Above a dispensing machine's work space, one part must hold the monitor and air controls, close the front below the canopy, and roof the space behind. Datum: monitor centre, in the plane of the two columns' front faces.

- Column inner edges at x = ±340, with returns running 81.5 mm back. Behind those, the side walls' inner faces are at x = ±423.5.
- Canopy floor 250 mm up. The loading opening's upper edge is 195 mm up.
- Rear wall 290 mm back.
- A moving head rises to 155 mm below the datum and reaches 60 mm back. Behind it a drag chain's top passes 314 mm below the datum.
- Monitor: 496 x 296 mm bezel from 72 to 79 mm back, and a 482 x 282 mm case behind. A steel bracket behind the part carries its 2.9 kg, with feet 153 to 178 mm above and below the datum.
- At x = -294: gauges needing 38 x 24 mm at z = 123 and -13; M24 regulators at z = 55 and -81.
- 100 a year.

The moving head decides the shape: it reaches 60 mm back, so the panel behind it is recessed 80 mm. That also puts the panel 1 mm behind the monitor's bezel.

One sheet of 1.5 mm DC01 with three bends does all three jobs. It drops 55 mm as a header, runs back 80 mm, drops 490 mm as the panel, then runs back as the ceiling. The ceiling lies 295 mm below the datum, 19 mm above the drag chain, and ends 10 mm past the rear wall's face. The bends stiffen a sheet that would be limp if flat.

The sheet is 680 mm wide between the columns. Behind their returns the ceiling widens to 847 mm and meets the side walls, where it is welded.

The monitor's opening is 486 x 286 mm: the case passes and the bezel hides the edge by 5 mm all round. Gauge and regulator openings are cut by laser in the same pass.

The part in build123d (millimetres):

```python
"""Monitor panel. Header, recessed panel and the ceiling of the work space, about the monitor's height."""

from build123d import *

WIDTH = 850
SIDE = WIDTH / 2
SKIN = 1.5
SOFFIT_Z = 1595
CHEEK_W = 85
OPENING = SIDE - CHEEK_W
REVEAL, HEADER_Z, PANEL_Z, WALL_Y = 80, 1540, 1050, 290
MONITOR_W = 496
MONITOR_H = 296
MONITOR_Z = 1345
AIR_X, GAUGE_ZS, KNOB_DROP, GAUGE_HOLE, REGULATOR_THREAD = -294, (1468, 1332), 68, (38, 24), 24
PLANES = {"x": Plane.YZ, "y": Plane.XZ, "z": Plane.XY}
RIGHT = (1, 0, 0)
BACK = (0, 1, 0)
UP = (0, 0, 1)
WAYS = {"x": RIGHT, "y": BACK, "z": UP}
CUT = Mode.SUBTRACT
CENTRE = [(0, 0)]


def point(axis, spot, level):
    """A sketch's point at a level along its axis."""
    return {"x": (level, *spot), "y": (spot[0], level, spot[1]), "z": (*spot, level)}[axis]


def about(w, h, u=0, v=0):
    """The bounds of a rectangle about its middle."""
    return u - w / 2, u + w / 2, v - h / 2, v + h / 2


def push(sketch, axis, start, end, mode):
    extrude(Pos(point(axis, (0, 0), start)) * (PLANES[axis] * sketch), amount=end - start, dir=WAYS[axis], mode=mode)


def pad(axis, bounds, start, end, r=0, at=CENTRE, mode=Mode.ADD):
    """Extrudes a rectangle, or a pattern of them."""
    u0, u1, v0, v1 = bounds
    with BuildSketch(mode=Mode.PRIVATE) as s:
        with Locations(*[(u + (u0 + u1) / 2, v + (v0 + v1) / 2) for u, v in at]):
            w, h = abs(u1 - u0), abs(v1 - v0)
            if 2 * r > min(w, h) - 0.001:
                SlotOverall(max(w, h), min(w, h), rotation=90 * (h > w))
            elif r:
                RectangleRounded(w, h, r)
            else:
                Rectangle(w, h)
    push(s.sketch, axis, start, end, mode)


def pocket(axis, bounds, start, end, r=0, at=CENTRE):
    pad(axis, bounds, start, end, r, at, CUT)


def boss(axis, at, d, start, end, mode=Mode.ADD):
    with BuildSketch(mode=Mode.PRIVATE) as s:
        with Locations(*at):
            Circle(d / 2)
    push(s.sketch, axis, start, end, mode)


def holes(axis, at, d, start, end):
    boss(axis, at, d, start, end, CUT)


def outline(corners):
    """A sketch through corners (u, v) or (u, v, radius)."""
    with BuildSketch(mode=Mode.PRIVATE) as s:
        Polygon(*[c[:2] for c in corners], align=None)
        for u, v, r in (c for c in corners if len(c) > 2):
            fillet(s.vertices().sort_by_distance((u, v, 0))[0], r)
    return s.sketch


def profile(axis, corners, start, end, mode=Mode.ADD):
    push(outline(corners), axis, start, end, mode)


def fold(axis, path, t, start, end):
    """Sheet of thickness t to the left of a path; bends have an inside radius of t, or the corner's third number."""
    spots = [Vector(p[:2]) for p in path]
    lefts = [Vector(0, 0, 1).cross(b - a).normalized() for a, b in zip(spots, spots[1:])]
    near, far = [], []
    for corner, spot, a, b in zip(path, spots, [lefts[0], *lefts], [*lefts, lefts[-1]]):
        across, turn, r = spot + (a + b) * (t / (1 + a.dot(b))), a.cross(b).Z, (*corner, t)[2]
        radii = ((), ()) if abs(turn) < 1e-9 else ((r + t,), (r,)) if turn > 0 else ((r,), (r + t,))
        near.append((spot.X, spot.Y, *radii[0]))
        far.append((across.X, across.Y, *radii[1]))
    profile(axis, near + far[::-1], start, end)


top, header, bottom = (z - MONITOR_Z for z in (SOFFIT_Z, HEADER_Z, PANEL_Z))
with BuildPart() as p:
    fold("x", [(0, top), (0, header), (REVEAL, header), (REVEAL, bottom), (WALL_Y + 10, bottom)], SKIN, -OPENING, OPENING)
    pad("z", (SKIN - SIDE, SIDE - SKIN, REVEAL + 10, WALL_Y + 10), bottom, bottom + SKIN)
    pocket("y", about(MONITOR_W - 10, MONITOR_H - 10), REVEAL, REVEAL + SKIN, 3)
    pocket("y", about(*GAUGE_HOLE), REVEAL, REVEAL + SKIN, at=[(AIR_X, z - MONITOR_Z) for z in GAUGE_ZS])
    holes("y", [(AIR_X, z - KNOB_DROP - MONITOR_Z) for z in GAUGE_ZS], REGULATOR_THREAD + 0.5, REVEAL, REVEAL + SKIN)

result = p.part
```
